A strut-mounted nitrogen panel needs its front door. The box behind is 380 mm wide and 600 high, and its rim ends 20 mm behind the door's outer face.

Measure from the middle of that face, x to the right. Two lift-off hinges turn about a line at x = -182, 8 mm behind the face, at heights ±220. Their leaves, 26 x 25 mm, are welded to the back of the door. Two quarter-turn locks with M20 bodies sit at x = 150, heights ±175.

Thirty signal lamps must be seen from outside. They lie within 280 x 90 mm round the middle, on a recessed plate whose rim, 328 x 126 mm, is welded to the door's back.

Three steel tabs, 40 mm high and 4 thick, are welded on edge to the door's back and stand 55 mm out from it. Those at x = -140, height -226, and x = -30, height -146, hold the lamps' cable. The one at x = -80, height -176, takes the door's earth wire on an M6 screw.

The door opens 120° with about 10 N by hand. It hangs indoors, near people, and must have no sharp edges. We make 40 a year.

This is a light cover, so I fold it from 1.5 mm DC01. At 40 a year, laser and press brake need no tool of their own.

All four edges are folded back 18 mm. That stiffens the sheet, turns its outer cut edges to the back and hides the hinges. It also leaves 2 mm of air to the box, so the rim doesn't scrape.

The folds turn back only the outer edges. Hands can still reach the window's edge, the rim's back edge and the leg ends at the four open corners, and cut square these would be sharp. So all cut edges are rounded by 0.5 mm, on both sides of the flat blank before it is folded, and the eight free corners of the legs by 3 mm. Where two folds meet, a notch of 1.5 mm radius lets the rounding run on round the corner.

The window is 320 x 118 mm with 5 mm corners. It shows all the lamps, and the sheet still overlaps the lamp plate's rim by 4 mm on each side, which hides the weld.

The locks pass through round holes of 20.3 mm, easy on an M20 body. The hinge leaves need no holes, because they are welded to the flat back. The door is powder coated after hinges, lamp plate and tabs are on, so no bare seam is left. The hinge bores are masked, because they have only 0.1 mm of play on their pins, and so are the earth tab's thread and the face under its terminal.

CAD program (CadQuery, mm):

```python
"""Purge door."""

import math

import cadquery as cq

PANEL_T = 1.5
PURGE_W = 380
PURGE_H = 600
PURGE_DOOR_D = 18
CAM_LOCKS = [(150, v) for v in (-175, 175)]
LAMP_WINDOW = (320, 118)
EDGE_R = 0.5  # all cut edges, on both sides of the flat blank
LEG_R = 3  # free corners of the legs
NOTCH_R = 1.5  # where two folds meet


def fold(edge, length, leg, t):
    """Folds a leg toward -z from the edge at x = edge of a flat under z = 0. The bend adds 2 t to the flat."""
    c = math.sqrt(0.5)
    return (
        cq.Workplane("XZ", origin=(edge, 0, 0))
        .moveTo(0, 0)
        .threePointArc((2 * t * c, -2 * t + 2 * t * c), (2 * t, -2 * t))
        .lineTo(2 * t, -leg)
        .lineTo(t, -leg)
        .lineTo(t, -2 * t)
        .threePointArc((t * c, -2 * t + t * c), (0, -t))
        .close()
        .extrude(length / 2, both=True)
        .edges("|X")
        .fillet(LEG_R)
        .faces("<Z")
        .edges("|Y")
        .fillet(EDGE_R)  # runs on round the leg's ends
    )


def tray(w, h, depth, t):
    """A panel with four folded edges; its outer face is z = 0."""
    u, v = w / 2 - 2 * t, h / 2 - 2 * t
    notches = cq.Workplane("XY").rect(2 * u, 2 * v, forConstruction=True).vertices().circle(NOTCH_R).extrude(-t)
    panel = cq.Workplane("XY").rect(2 * u, 2 * v).extrude(-t).cut(notches).edges("%CIRCLE").fillet(EDGE_R)
    side = fold(u, 2 * (v - NOTCH_R), depth, t)
    end = fold(v, 2 * (u - NOTCH_R), depth, t)
    for leg, angle in ((side, 0), (end, 90), (side, 180), (end, 270)):
        panel = panel.union(leg.rotate((0, 0, 0), (0, 0, 1), angle))
    return panel


window = cq.Workplane("XY").rect(*LAMP_WINDOW).extrude(-PANEL_T).edges("|Z").fillet(5)
locks = cq.Workplane("XY").pushPoints(CAM_LOCKS).circle(20.3 / 2).extrude(-PANEL_T)

door = tray(PURGE_W, PURGE_H, PURGE_DOOR_D, PANEL_T).cut(window).cut(locks)

# Round the edges of window and lock holes, front and back
u, v = PURGE_W / 2 - 20, PURGE_H / 2 - 20
openings = cq.selectors.BoxSelector((-u, -v, -PANEL_T - 1), (u, v, 1))
door = door.edges(openings).edges("not |Z").fillet(EDGE_R)

result = door
```
